Inside a robot's wrist, one drive runs through the middle of a turning tube. Positions in mm from the shaft's rear end:

- 0 to 36: joint cup, 12 mm bore, slides on a 4 mm wide key.
- 39 to 47: ball bearing 12 x 28 x 8, which fixes the shaft both ways.
- 79 to 86: lip seal for 12 mm.
- 92 to 387: tube, 13 mm bore.
- 376.5 to 386.5: needles of a 12 mm bearing, running directly on the shaft.
- 416 to 435.5: mitre gear, bore 11.988 mm, keyed; its thrust acts rearward, through a 0.5 mm shim.
- 442 to 450: second ball bearing of the same size, free to float.
- Torque 21 N m at peak; up to 2730 rpm; 0.3 kN on the needles.
- Grease inside, clean. The shaft enters through the needles from the front.
- 1000 a year.

Every neighbour that touches the shaft has a 12 mm bore, and the shaft must pass through the needles, so I keep one diameter, 12.011 mm, everywhere but in a band under the needles. That grips the bearings' inner rings lightly and leaves 0.5 mm to the tube. A collar at the rear bearing could not pass the needles, so three circlip grooves, 11.5 mm across, do the work of shoulders. Two hold the rear bearing and one backs the gear's shim.

The keyways, 2.5 mm deep, are the weakest sections. Taken as a 9.5 mm round, they see 16 × 21 100 / (π × 9.5³) = 125 MPa in torsion. I choose 42CrMo4, turned from bright bar and ground. It can also be induction-hardened in a band under the needles, which otherwise would mark it. There, from 371 to 392 mm, it is ground to 12 h5, 11.992 to 12.000 mm. The needles' bore can be as small as 12.016 mm, so 12.011 mm would leave them as little as 0.005 mm of play: enough to pass through, but too little to run in. The h5 race leaves at least 0.016 mm.

The cup slides, so its key carries all the torque. It is 32 mm long, 28 mm of that straight, and stands 1.5 mm into the cup, so it bears 3520 / (28 × 1.5) = 84 MPa. The gear is pressed on with 0.023 mm of interference, so a 14 mm key is enough there. Between rear bearing and needles, 338 mm apart, the shaft would whirl near 12 700 rpm, over four times its top speed.

The part in build123d (millimetres):

```python
"""Core shaft, along z: its rear end lies at z = -627 and its front end at z = -177."""

import math
from collections import namedtuple
from build123d import *

X, Y, Z = Vector(1, 0, 0), Vector(0, 1, 0), Vector(0, 0, 1)
CENTRE = [(0, 0)]
PITCH = {3: 0.5, 4: 0.7, 5: 0.8, 6: 1, 8: 1.25, 10: 1.5, 12: 1.75, 16: 2, 20: 2.5, 24: 3, 30: 2}
LEAD = 0.5  # lead-in chamfer
BEARING_FIT = 0.011  # k6 seat of an inner ring, at 12 mm
Seat = namedtuple("Seat", "name plane d top bottom spots inner mouth", defaults=(CENTRE, 0, None))  # round face or bore; mouth: height of a fit's lead-in
Groove = namedtuple("Groove", "name plane d top bottom bore spots", defaults=(CENTRE,))  # cut sideways, from a bore or a rim
Pocket = namedtuple("Pocket", "name plane circles top bottom")
Undercut = namedtuple("Undercut", "name plane circles top bottom bore")  # a pocket on the far side, cut through a bore
Spigot = namedtuple("Spigot", "name plane d top bottom outer spots", defaults=(CENTRE,))  # what stands when a shoulder is cut round it
Channel = namedtuple("Channel", "name plane circles top bottom width")  # a closed groove along an outline
Flanks = namedtuple("Flanks", "name plane circles top bottom sides")  # those sides of an outline, milled by the rim of a side cutter


def on(origin, normal, across=None):
    """The plane through origin that looks along normal."""
    return Plane(origin=origin, z_dir=normal, x_dir=across or (Y if abs(Vector(normal).X) > 0.999 else X))


def grown(circles, by):
    return [(x, y, r + by) for x, y, r in circles]


NOTCH_DRILL = 1.5
BEARINGS = {"6204": (20, 47, 14), "6205": (25, 52, 15), "6304": (20, 52, 15), "6001": (12, 28, 8), "61818": (90, 115, 13)}
SHAFT_CLIP = (11.5, 1, 1.1)
KEYS = {"Key 20": (20, 6, 4, 14), "Key 12": (12, 4, 4, 14), "Long key": (12, 4, 4, 32),
        "Pinion key": (20, 6, 4, 28)}  # DIN 6885: shaft, width, height, length
KEY_DEPTH = 2.5
ROD_R = (12 + BEARING_FIT) / 2
PINION_SEAT = -588
CUP_BORE = 36
CUP_AT = PINION_SEAT - 3


def shaft_groove(z):
    return Groove("circlip", Plane.XY.offset(z), SHAFT_CLIP[0], SHAFT_CLIP[2], 0, 12)


MITRE_BACK = 36
MITRE_KEY = 27
SHIM = 0.5  # behind each mitre gear, picked to set its backlash
MITRE_SEAT = MITRE_BACK + SHIM
CROSS_AT = {"A5": -235, "A6": -175}  # heights at which the mitre gears' axes cross; A6 is that of this shaft's gear
CORE_NOSE = CROSS_AT["A6"] - 10
CORE_SPAN = (CUP_AT - CUP_BORE, CORE_NOSE + BEARINGS["6001"][2])
CORE_KEYS = [("Long key", CUP_AT - CUP_BORE / 2), ("Key 12", CROSS_AT["A6"] - MITRE_KEY)]
CORE_CLIPS = (PINION_SEAT + BEARINGS["6001"][2], CROSS_AT["A6"] - MITRE_SEAT - SHAFT_CLIP[1], PINION_SEAT - SHAFT_CLIP[1])
CORE_RACE = (CORE_SPAN[0] + 371, CORE_SPAN[0] + 392)  # the band under the needles, induction-hardened and then ground
RACE_D = 11.996  # middle of 12 h5


def key_seat(name, z):
    return on((KEYS[name][0] / 2 - KEY_DEPTH, 0, z), X, Z)


def keyways(keys):
    return [Pocket("keyway", key_seat(name, z), [(way * (length - width) / 2, 0, width / 2) for way in (1, -1)], KEY_DEPTH + 0.5, 0)
            for name, z in keys for _, width, _, length in [KEYS[name]]]


ADD = Mode.ADD
CUT = Mode.SUBTRACT


def outline(circles):
    """The face inside a band laid anticlockwise round circles (x, y, r). A negative r is a hollow, and 0 a corner."""
    after = circles[1:] + circles[:1]
    ways = [math.atan2(b[1] - a[1], b[0] - a[0]) - math.acos((a[2] - b[2]) / math.dist(a[:2], b[:2])) for a, b in zip(circles, after)]
    touch = lambda c, way: (c[0] + c[2] * math.cos(way), c[1] + c[2] * math.sin(way))
    edges = []
    for k, (circle, following) in enumerate(zip(circles, after)):
        if circle[2]:
            sweep = (ways[k] - ways[k - 1]) % math.copysign(math.tau, circle[2])
            edges.append(Edge.make_three_point_arc(*(touch(circle, ways[k - 1] + sweep * t) for t in (0, 0.5, 1))))
        edges.append(Edge.make_line(touch(circle, ways[k]), touch(following, ways[k])))
    return Face(Wire(edges))


def band(circles, width):
    return Face(outline(grown(circles, width / 2)).outer_wire(), [outline(grown(circles, -width / 2)).outer_wire()])


def eased(profile):
    """Each corner (r, z, size) as its points: one if sharp, two for a chamfer (negative size), three for a fillet."""
    corners = []
    for before, (r, z, *size), after in zip(profile[-1:] + profile, profile, profile[1:] + profile[:1]):
        at = Vector(r, z)
        a, b = ((Vector(*p[:2]) - at).normalized() for p in (before, after))
        if not size:
            corners.append([at])
        elif size[0] < 0:
            corners.append([at - a * size[0], at - b * size[0]])
        else:
            half = math.acos(a.dot(b)) / 2
            corners.append([at + a * size[0] / math.tan(half), at + (a + b).normalized() * size[0] * (1 / math.sin(half) - 1),
                            at + b * size[0] / math.tan(half)])
    return corners


def turned(profile, plane=Plane.XY, mode=ADD):
    """Revolves a profile of (radius, height) about the plane's z."""
    corners, edges = eased(profile), []
    for points, following in zip(corners, corners[1:] + corners[:1]):
        if len(points) > 1:
            edges.append((Edge.make_line if len(points) == 2 else Edge.make_three_point_arc)(*points))
        edges.append(Edge.make_line(points[-1], following[0]))
    revolve(plane.location * Rot(90, 0, 0) * Face(Wire(edges)), Axis(plane.origin, plane.z_dir), mode=mode)


def tap_drill(d):
    return {8: 6.8, 12: 10.2}.get(d, d - PITCH[d])


def cutter(cut):
    """The (radius, height) outline of what a machined feature takes away."""
    r = cut.d / 2
    if isinstance(cut, Groove):
        mouth = cut.bore / 2 + math.copysign(1, cut.bore - cut.d)
        return [(mouth, cut.top), (r, cut.top), (r, cut.bottom), (mouth, cut.bottom)]
    if isinstance(cut, Seat):
        wall = [(r, cut.top + 0.1)] if cut.mouth is None else [(r + LEAD, cut.top + 0.1), (r + LEAD, cut.mouth), (r, cut.mouth - LEAD)]
        return [(cut.inner / 2, cut.top + 0.1), *wall, (r, cut.bottom), (cut.inner / 2, cut.bottom)]
    if isinstance(cut, Spigot):
        return [(r - LEAD, cut.top + 0.1), (cut.outer / 2, cut.top + 0.1), (cut.outer / 2, cut.bottom), (r, cut.bottom), (r, cut.top - LEAD), (r - LEAD, cut.top)]
    if cut.kind == "notch":
        return [(0, 0.1), (r + 0.1, 0.1), (NOTCH_DRILL / 2, NOTCH_DRILL / 2 - r), (NOTCH_DRILL / 2, -cut.depth), (0, -cut.depth)]
    hole = [(0, cut.top), (r, cut.top), (r, -cut.depth)]
    if cut.kind == "tapped":
        core, floor = tap_drill(cut.d) / 2, -cut.depth - 2 * PITCH[cut.d]
        return [*hole, (core, -cut.depth), (core, floor), (0, floor)]
    return [*hole, (0, -cut.depth)]


def machined(cuts):
    tools = []
    for cut in cuts:
        if isinstance(cut, Channel):
            tools.append(cut.plane.offset(cut.bottom).location * Solid.extrude(band(cut.circles, cut.width), Z * (cut.top + 0.1 - cut.bottom)))
        elif isinstance(cut, (Pocket, Undercut, Flanks)):
            tools.append(cut.plane.offset(cut.bottom).location * Solid.extrude(outline(cut.circles), Z * (cut.top + 0.1 * isinstance(cut, Pocket) - cut.bottom)))
        else:
            tool = Solid.revolve(Face(Wire.make_polygon([(r, 0, z) for r, z in cutter(cut)])), 360, Axis.Z)
            tools += [cut.plane.location * Pos(*spot) * tool for spot in cut.spots]
    if tools:
        add(tools, mode=CUT)


def plain_rod(span):
    return [(0, span[0]), (ROD_R, span[0], -0.3), (ROD_R, span[1], -0.3), (0, span[1])]


profile = plain_rod(CORE_SPAN)
cuts = [*keyways(CORE_KEYS), *map(shaft_groove, CORE_CLIPS),
        Groove("needle race", Plane.XY.offset(CORE_RACE[0]), RACE_D, CORE_RACE[1] - CORE_RACE[0], 0, 2 * ROD_R)]
plane = Plane.XY

with BuildPart() as piece:
    turned(profile, plane)
    machined(cuts)

result = piece.part
```
